A folding drone propeller has two blades, each turning on a post between a seat and a cover. We need the cover.

From the rotor's axis, the seat offers three surfaces at one level: a 48 mm square pad in the middle, and a 16 mm post 42 mm out on either side, threaded M6. Four M4 screws on a 32 mm circle, at 45 degrees to the line of posts, go through cover and pad into the motor. Round each post lie washers of up to 34 mm, which need a flat face above them. The posts are 10.8 mm high.

At 2,700 rpm each blade pulls outward with 3.1 kN, 5 mm above the post's foot. At most 1.45 kN of that reaches the cover at each post, in opposite directions. The part spins, so it must balance. It sees rain and smoke. 600 a year.

Seen from the side, the cover is a strap: it ties the tops of the two posts together, so that neither stands as a free cantilever. A flat plate does that. I laser-cut it from 3 mm 7075-T6 and anodise it.

The outline follows the loads and the washers. Ends of 18 mm radius round each post cover the 34 mm washers fully. Straight flanks run from there to the 48 mm square in the middle. Overall it is 120 mm long and the same on both sides of the axis, so it balances by shape.

The narrowest section is at a post's screw hole: 36 mm less 6.6 mm, by 3 mm thick, or 89 mm². With 1.45 kN that is 16 MPa, little for 7075 even with a load that returns at every start.

Holes are 6.6 mm for the M6 screws and 4.5 mm for the M4 screws, with a 12 mm hole in the centre.

The model, in FreeCAD:

```python
"""Blade cover."""

import math

import FreeCAD as App
import Part
from FreeCAD import Vector

CLEAR = {3: 3.4, 4: 4.5, 5: 5.5, 6: 6.6, 8: 9}  # clearance holes
BELL_PCD = 32
PIVOT_R = 42
SEAT_END_R = 18
SEAT_PAD = 48
COVER_T = 3.04


def polar(r, angle):
    return r * math.cos(math.radians(angle)), r * math.sin(math.radians(angle))


def tangent(centre, r, point, side):
    """Where a line from the point touches the circle."""
    dx, dy = point[0] - centre[0], point[1] - centre[1]
    x, y = polar(r, math.degrees(math.atan2(dy, dx) + side * math.acos(r / math.hypot(dx, dy))))
    return centre[0] + x, centre[1] + y


def yoke_outline():
    cx, cy = corner = (SEAT_PAD / 2, SEAT_PAD / 2)
    tx, ty = tangent((PIVOT_R, 0), SEAT_END_R, corner, -1)
    end = PIVOT_R + SEAT_END_R
    right = Part.Arc(Vector(tx, -ty, 0), Vector(end, 0, 0), Vector(tx, ty, 0))
    left = Part.Arc(Vector(-tx, ty, 0), Vector(-end, 0, 0), Vector(-tx, -ty, 0))
    edges = [
        Part.LineSegment(Vector(-cx, -cy, 0), Vector(cx, -cy, 0)).toShape(),
        Part.LineSegment(Vector(cx, -cy, 0), Vector(tx, -ty, 0)).toShape(),
        right.toShape(),
        Part.LineSegment(Vector(tx, ty, 0), Vector(cx, cy, 0)).toShape(),
        Part.LineSegment(Vector(cx, cy, 0), Vector(-cx, cy, 0)).toShape(),
        Part.LineSegment(Vector(-cx, cy, 0), Vector(-tx, ty, 0)).toShape(),
        left.toShape(),
        Part.LineSegment(Vector(-tx, -ty, 0), Vector(-cx, -cy, 0)).toShape(),
    ]
    return Part.Face(Part.Wire(edges))


def hole(r, x, y):
    return Part.makeCylinder(r, COVER_T + 2, Vector(x, y, -1))


cover = yoke_outline().extrude(Vector(0, 0, COVER_T))
holes = [hole(6, 0, 0)]
for angle in (45, 135, 225, 315):
    holes.append(hole(CLEAR[4] / 2, *polar(BELL_PCD / 2, angle)))
for x in (PIVOT_R, -PIVOT_R):
    holes.append(hole(CLEAR[6] / 2, x, 0))

result = cover.cut(holes)
Part.show(result)
```
